Design the shaft of a small servo motor: 4,500 rpm, 2.4 N m at peak, 600 a year.

Datum: the motor's flange face, positive toward the gears. Along the shaft sit:

- a magnetic rotor, 14 mm H7 bore, from −27 to −7, which brings the torque in;
- a 12 × 28 × 8 ball bearing, from −6.5 to 1.5;
- an 8 × 16 × 5 ball bearing, from −33.5 to −28.5, pushed forward by a wave washer;
- a 12 mm lip seal, whose lip runs between 3.6 and 4.1;
- a pinion with a 7 mm pressed shank, 19 mm long, which takes the torque out; its teeth begin at 5.4, and its shank is waisted to 6.6 mm under the front bearing, so that the press doesn't swell that seat;
- at the tail, a magnet holder with a 4 mm bonded stem, 4.5 mm long, whose shoulder sits at −34.

Gear grease reaches the front end. All seats must run true to each other.

Torque enters at the rotor and leaves through the pinion's shank, both by press fit alone, so the shaft needs no keys. It is turned from 42CrMo4 and ground on its seats.

Diameters step down from a 16 mm collar that stops the rotor: 14.035 mm for the rotor, then 12 mm for front bearing and seal. The rotor slides over the smaller seat before it grips its own; the front bearing is pressed on from the nose, along the seal's surface. Behind the collar a 10 mm shoulder, 0.5 mm long, meets only the rear bearing's inner ring.

The nose ends at 4.8. Its ground surface reaches 4.5 before the chamfer, 0.4 mm past the seal's lip. It is bored 7 mm, 19.5 mm deep, for the pinion. The wall left under the front bearing is 2.5 mm, and at peak the shear stress there is only 16 × 2,400 × 12 / (π × (12⁴ − 7⁴)) = 8 MPa. The tail has a 4 mm reamed hole, 5 mm deep.

The part in CadQuery (millimetres):

```python
"""Rotor shaft."""

import math
import cadquery as cq

DRILL_POINT = 140
REAM_STOCK, REAM_RUN_OUT = 0.2, 0.6
LEAD_IN = 0.3
SEAT_GRIP = 0.008
ROTOR_GRIP = 0.035
FRONT_BEARING = (12, 28, 8)  # 6001
REAR_BEARING = (8, 16, 5)  # 688
HOUSING_L = 28.5
STACK_L = 20
STACK_Z = -7
ROTOR_BORE = 14
ROTOR_COLLAR_D = 16
FRONT_SEAT_Z = 1.5
SHAFT_NOSE, SHAFT_TAIL, SHAFT_SHOULDER_D = 4.8, -34, 10  # the ground nose reaches past the seal's lip
PINION_SHANK_D = 7
PINION_SHANK_L = 19
STEM_D = 4
STEM_L = 4.5


def revolved(profile):
    """A half section (r, z) turned about the z axis."""
    return cq.Workplane("XZ").polyline(profile).close().revolve(360, (0, 0, 0), (0, 1, 0))


def point_length(d):
    return d / 2 / math.tan(math.radians(DRILL_POINT / 2))


def reamed_hole(d, depth):
    """What a blind hole takes away below z = 0: a chamfered mouth, the reamed bore and the drill's point."""
    drill_d, drill_depth = d - REAM_STOCK, depth + REAM_RUN_OUT
    return revolved([
        (0, 0), (d / 2 + LEAD_IN, 0), (d / 2, -LEAD_IN), (d / 2, -depth),
        (drill_d / 2, -depth), (drill_d / 2, -drill_depth), (0, -drill_depth - point_length(drill_d))])


FRONT_BEARING_Z = FRONT_SEAT_Z - FRONT_BEARING[2]
PINION_HOLE_L, STEM_HOLE_L = PINION_SHANK_L + 0.5, STEM_L + 0.5
FRONT_SEAT_R, ROTOR_SEAT_R, REAR_SEAT_R = (FRONT_BEARING[0] + SEAT_GRIP / 2) / 2, (ROTOR_BORE + ROTOR_GRIP) / 2, (REAR_BEARING[0] + SEAT_GRIP) / 2
ROTOR_SHAFT_PROFILE = [
    (0, SHAFT_TAIL), (REAR_SEAT_R - LEAD_IN, SHAFT_TAIL), (REAR_SEAT_R, SHAFT_TAIL + LEAD_IN),
    (REAR_SEAT_R, -HOUSING_L), (SHAFT_SHOULDER_D / 2, -HOUSING_L),
    (SHAFT_SHOULDER_D / 2, 0.5 - HOUSING_L), (ROTOR_COLLAR_D / 2, 0.5 - HOUSING_L),
    (ROTOR_COLLAR_D / 2, STACK_Z - STACK_L), (ROTOR_SEAT_R, STACK_Z - STACK_L),
    (ROTOR_SEAT_R, FRONT_BEARING_Z - LEAD_IN), (ROTOR_SEAT_R - LEAD_IN, FRONT_BEARING_Z),
    (FRONT_SEAT_R, FRONT_BEARING_Z), (FRONT_SEAT_R, SHAFT_NOSE - LEAD_IN),
    (FRONT_SEAT_R - LEAD_IN, SHAFT_NOSE), (0, SHAFT_NOSE)]

pinion_hole = reamed_hole(PINION_SHANK_D, PINION_HOLE_L).translate((0, 0, SHAFT_NOSE))
stem_hole = (
    reamed_hole(STEM_D, STEM_HOLE_L)
    .rotate((0, 0, 0), (1, 0, 0), 180)
    .translate((0, 0, SHAFT_TAIL))
)

result = revolved(ROTOR_SHAFT_PROFILE).cut(pinion_hole).cut(stem_hole)
```
